- Rain can blow into a generator house above the screen at its air-outlet end. This part catches it under the roof and leads it back toward that end.
- Datum: x from the inlet end, with the outlet end at 4330; y from the middle; z from the ground.
- Side walls: inner faces at y ±1014. Each has two 9 mm holes for ST8 tapping screws, at x 4135, z 2845 and at x 4290, z 2620.
- Outlet screen: its top edge is at z 2560, x 4293 to 4328.
- Exhaust pipe: 200 mm, bare, with gas near 480 °C. It runs at y 170, z 2770 and turns upward from x 4200 on a 200 mm radius. Heat moves it 1240 × 12×10⁻⁶ × 480 = 7 mm.
- The pipe comes down from above with the roof, after this part is in place.
- Load: water and its own weight.
- Make 400 a year.

A sloping sheet from wall to wall catches the rain. It is laser-cut from 2 mm DC01, folded and powder coated.

- The wall holes set its slope at 55°, falling toward the outlet. It is 308 mm along the slope.
- Each end folds down into a 32 mm tab against the wall. The screws form their threads in 6.4 mm holes there.
- The lower edge has an 18 mm lip, which stiffens the long span. Water drips from it over the screen's top edge.
- A slot 240 mm wide lets the exhaust through, with 20 mm free on each side and about 30 mm below. That covers the 7 mm of movement. The slot is open at the top, because the pipe is lowered in with the roof.
- Below the slot a 46 mm strip stays whole and joins both halves.

Some rain can still pass through the slot. The coating beside the bare pipe is to be tested at full load.

CAD program (OpenSCAD, mm):

```openscad
// Rain deflector, drawn level. The origin lies midway between the screw holes,
// in the middle of the house; x runs down the slope, toward the outlet.

$fn = 96;

SHEET = 2;     // 14 gauge
RELIEF = 4.5;  // a flange stops this far short of a corner
BEND = 2;      // inside radius
PILOT = 6.4;   // for ST8 tapping screws
HALF = 1016;
TAB = 32;
DEFLECTOR_BOLTS = [[4135, 2845], [4290, 2620]];
SILENCER_Y = -130;
TAIL_PIPE_D = 200;
TAIL_AT = [300, 40];
STACK_Y = SILENCER_Y + TAIL_AT[0];
DEFLECTOR_RUN = norm(DEFLECTOR_BOLTS[1] - DEFLECTOR_BOLTS[0]);

width = round(DEFLECTOR_RUN) + 30;
half = HALF - SHEET;
top = TAB / 2 + SHEET;
edge = 18;  // depth of the folded edge
eps = 0.01;

// A rectangle between two corners, its upper right corner rounded.
module rounded_corner(low, high, radius) {
    size = high - low;
    hull() {
        translate(low) square([size.x, size.y - radius]);
        translate(low) square([size.x - radius, size.y]);
        translate(high - [radius, radius]) circle(radius);
    }
}

// Section of a sheet that runs out from the middle and folds down at its end.
module elbow(reach, drop) {
    difference() {
        rounded_corner([0, top - drop], [reach, top], BEND + SHEET);
        rounded_corner([-eps, top - drop - eps], [reach - SHEET, top - SHEET], BEND);
    }
}

// The sheet with a tab at each end, whose holes lie at z = 0.
module blade() {
    rotate([90, 0, 90])
        linear_extrude(width, center = true) {
            elbow(half, TAB);
            mirror([1, 0]) elbow(half, TAB);
        }
    rotate([90, 0, 0])
        linear_extrude(2 * (half - RELIEF), center = true)
            elbow(width / 2 + RELIEF, edge);
}

// Clearance around the tail pipe, open at the sheet's plain edge.
module tail_pipe_notch(radius = 20) {
    opening = TAIL_PIPE_D + 40;
    translate([-200, STACK_Y - opening / 2, 0])
        linear_extrude(TAB)
            offset(r = radius) offset(delta = -radius)
                square([310, opening]);
}

difference() {
    blade();
    tail_pipe_notch();
    // Screw holes, through both tabs
    for (x = [-1, 1] * DEFLECTOR_RUN / 2)
        translate([x, 0, 0])
            rotate([90, 0, 0])
                cylinder(h = 2 * HALF, d = PILOT, center = true);
}
```
